Draw the hand for a dial indicator, 4,000 a year. It is carried by a brass hub, 4.2 mm across, with a 2.0 mm spigot below that the fitter can flare to 2.6 mm. The hand's underside runs 1.0 mm above a white dial.

From the axis, the black marks run from 15.6 mm (longer ones from 14.4 mm) to 17.8 mm; they are 0.25 mm wide and 3.6° apart. The window's wall is at 17.1 mm radius, just above the hand. The user must read single divisions at arm's length.

A hairspring with as little as 0.011 N mm turns it, in any position of the instrument, so weight and balance matter. When the plunger is let go, the hand spins back more than a turn and stops dead.

Low inertia and a fine tip lead to thin, hard sheet: 0.2 mm aluminium 7075-T6, laser cut and painted black.

The tip is 16.8 mm from the axis. It overlaps the shortest marks by 1.2 mm and stays 0.3 mm inside the window's wall, so it isn't read through that wall. It narrows from 1 mm at the centre to 0.25 mm, the width of a mark.

A tail ends in a 2.4 mm eye, centred 6.5 mm behind the axis, which balances part of the long arm. What remains is about 0.00024 N mm, some 2 percent of the hairspring's least torque, so a heavier tail would only add inertia. The eye's 1.6 mm hole leaves a 0.4 mm web, twice the sheet's thickness.

The centre is a 4.2 mm disc that backs the hub fully. Its 2.05 mm hole leaves room for paint round the spigot, which is staked behind it.

CAD program (OpenSCAD, mm):

```openscad
// Pointer.

$fn = 96;

pointer_t = 0.2;
pointer_l = 16.8;
pointer_w = 1;
pointer_tip = 0.25;
tail_at = 6.5;
tail_w = 0.45;
eye_d = 2.4;
eye_hole = 1.6;
hub_d = 4.2;
rivet_d = 2;
pointer_hole = rivet_d + 0.05;

module blade() {
    polygon([
        [pointer_tip / 2, pointer_l], [pointer_w / 2, 0], [tail_w / 2, -tail_at],
        [-tail_w / 2, -tail_at], [-pointer_w / 2, 0], [-pointer_tip / 2, pointer_l],
    ]);
}

module pointer() {
    linear_extrude(height = pointer_t)
        difference() {
            union() {
                blade();
                circle(d = hub_d);
                translate([0, -tail_at]) circle(d = eye_d);
            }
            circle(d = pointer_hole);
            translate([0, -tail_at]) circle(d = eye_hole);
        }
}

pointer();
```
